Sprocket and worm wheel are joined by this shaft, which turns at 175 rpm, carries 71 N m (177 at a loaded start) and is bent by a chain pull of 4,670 N at x 85. With x in mm from the wheel's centre plane, the wheel's hub (bore 32, for a press fit, with a 10 x 8 x 40 key) fills -34 to 16; taper roller bearings of 30 bore fill -51 to -34 and 24 to 41; a 25.4 seal runs from 53 to 59.5; and the sprocket's 25.4 shaft with a 6.35 key stands out from 60 to 168. The wheel comes on from the -x end and must find its key before the press fit begins. The works needs 4,000 a year.

Bending that reverses on every turn governs here, so the shaft is turned from quenched and tempered 42CrMo4 bar. Where it drops to 25.4 mm, the stress is 4,670 × (85 - 45) / 1,609 = 116 MPa, and a 6 mm radius eases the step.

A 39 mm collar between x 16 and 24 locates the wheel on one side and the near bearing on the other. The far bearing backs the hub.

Only part of the hub's seat is a press fit, at up to 32.05 mm. Ahead of it lies a 31.95 mm pilot on which the wheel slides, and the key starts 10 mm before the tight seat does.

The bearing seats, 30.021 mm, and the extension are ground between centres, so both ends have centre holes and the collar has a rounded undercut on each side. The sprocket's keyway runs 90 mm in from the tip, which keeps it 18 mm clear of the housing.

The part in OpenSCAD (millimetres):

```openscad
// Output shaft. z is the product's x; both keyseats face its own +x.

$fn = 96;

CHAMFER = 0.5;
LEAD_IN = 1;
// DIN 509 E 1 x 0.2 at each ground shoulder
UNDERCUT_R = 1;
UNDERCUT_DEPTH = 0.2;
UNDERCUT_W = 2.5;
BOSS_X = 60;
OUTPUT_BEARING = [30, 55, 17];  // 32006: bore, outside, width
CONE_SEAT_D = OUTPUT_BEARING[0] + 0.021;
TAPER_T = OUTPUT_BEARING[2];
OUTPUT_SEAL = [25.4, 38.1, 6.35];
SHAFT_D = OUTPUT_SEAL[0];
EXTENSION = 108;
KEYWAY_W = 6.39;
KEYWAY_DEPTH = 3.58;
KEYWAY_L = 90;
TIP_X = BOSS_X + EXTENSION;
CENTRE_D = 8.5;
CENTRE_PILOT = 4;
CENTRE_DEPTH = 7.4;
CONE_X = 24;
WHEEL_SHOULDER_X = 16;
SHOULDER_D = 39;
STEP_L = 4;
STEP_R = 6;
HUB_BORE = 32;
HUB_L = 50;
HUB_SEAT_D = HUB_BORE + 0.05;
PILOT_D = HUB_BORE - 0.05;
PILOT_X = -19;
KEY_W = 10;
KEY_H = 8;
KEY_L = 40;
KEY_SUNK = 5;
KEY_X = -9;
CUP_X = CONE_X + TAPER_T;
FAR_CONE_X = WHEEL_SHOULDER_X - HUB_L;
ARC_STEPS = 16;

// Points in order for way = 1, reversed for way = -1.
function ordered(points, way) =
    way > 0 ? points : [for (i = [len(points) - 1 : -1 : 0]) points[i]];

// The chamfered start of a diameter at z, which runs on along way.
function step_up(d, z, way = 1, edge = CHAMFER) =
    ordered([[d - 2 * edge, z], [d, z + way * edge]], way);

// The rounded relief at a shoulder, whose seat runs on along way.
function undercut(d, z, way) =
    let (floor_d = d - 2 * UNDERCUT_DEPTH)
    ordered([
        [floor_d, z, UNDERCUT_R],
        [floor_d, z + way * (UNDERCUT_W - UNDERCUT_DEPTH / tan(15))],
        [d, z + way * UNDERCUT_W]
    ], way);

// From the axis out to a shaft's end at z; the shaft runs on along way.
function centre_hole(z, way) =
    let (cone = (CENTRE_D - CENTRE_PILOT) / 2 / tan(30),
         point = CENTRE_PILOT / 2 * tan(20))
    ordered([
        [0, z + way * (CENTRE_DEPTH + point)],
        [CENTRE_PILOT, z + way * CENTRE_DEPTH],
        [CENTRE_PILOT, z + way * cone],
        [CENTRE_D, z]
    ], way);

SHAFT_END_X = FAR_CONE_X - TAPER_T;
HUB_UNDERCUT = undercut(HUB_SEAT_D, WHEEL_SHOULDER_X, -1);
CONE_UNDERCUT = undercut(CONE_SEAT_D, CONE_X, 1);
SHAFT_INNER = concat(
    step_up(CONE_SEAT_D, SHAFT_END_X),
    [[CONE_SEAT_D, FAR_CONE_X + 1], [PILOT_D, FAR_CONE_X + 3],
     [PILOT_D, PILOT_X], [HUB_SEAT_D, PILOT_X + 1]],
    HUB_UNDERCUT,
    step_up(SHOULDER_D, WHEEL_SHOULDER_X)
);
SHAFT_OUTER = concat(
    step_up(SHOULDER_D, CONE_X, -1),
    CONE_UNDERCUT,
    [[CONE_SEAT_D, CUP_X], [SHAFT_D, CUP_X + STEP_L, STEP_R]],
    step_up(SHAFT_D, TIP_X, -1, LEAD_IN)
);
// floor, middle, length, width
KEYSEATS = [
    [HUB_BORE / 2 - KEY_SUNK, KEY_X, KEY_L, KEY_W],
    [SHAFT_D / 2 - KEYWAY_DEPTH, TIP_X, 2 * KEYWAY_L, KEYWAY_W]
];

function unit(v) = v / norm(v);
function section_point(p) = [p[0] / 2, p[1]];

// The arc of radius r that rounds corner b between a and c.
function fillet(a, b, c, r) =
    let (u = unit(a - b),
         v = unit(c - b),
         half = acos(u * v) / 2,
         centre = b + unit(u + v) * r / sin(half),
         start = b + u * r / tan(half) - centre,
         from = atan2(start[1], start[0]),
         turn = sign(cross(v, u)) * (180 - 2 * half))
    [for (i = [0 : ARC_STEPS])
        let (angle = from + turn * i / ARC_STEPS)
        centre + r * [cos(angle), sin(angle)]];

// A body of revolution about z, from its corners: diameter, z and any fillet radius.
module turned(profile) {
    rotate_extrude()
        polygon([
            for (i = [0 : len(profile) - 1])
                each len(profile[i]) == 3
                    ? fillet(section_point(profile[i - 1]), section_point(profile[i]),
                             section_point(profile[i + 1]), profile[i][2])
                    : [section_point(profile[i])]
        ]);
}

// A round-ended slot along y, by its overall length.
module slot(length, width) {
    hull()
        for (side = [-1, 1])
            translate([0, side * (length - width) / 2])
                circle(d = width);
}

difference() {
    turned(concat(centre_hole(SHAFT_END_X, 1), SHAFT_INNER, SHAFT_OUTER, centre_hole(TIP_X, -1)));
    for (seat = KEYSEATS)
        translate([seat[0], 0, seat[1]])
            rotate([90, 0, 90])
                linear_extrude(KEY_H)
                    slot(seat[2], seat[3]);
}
```
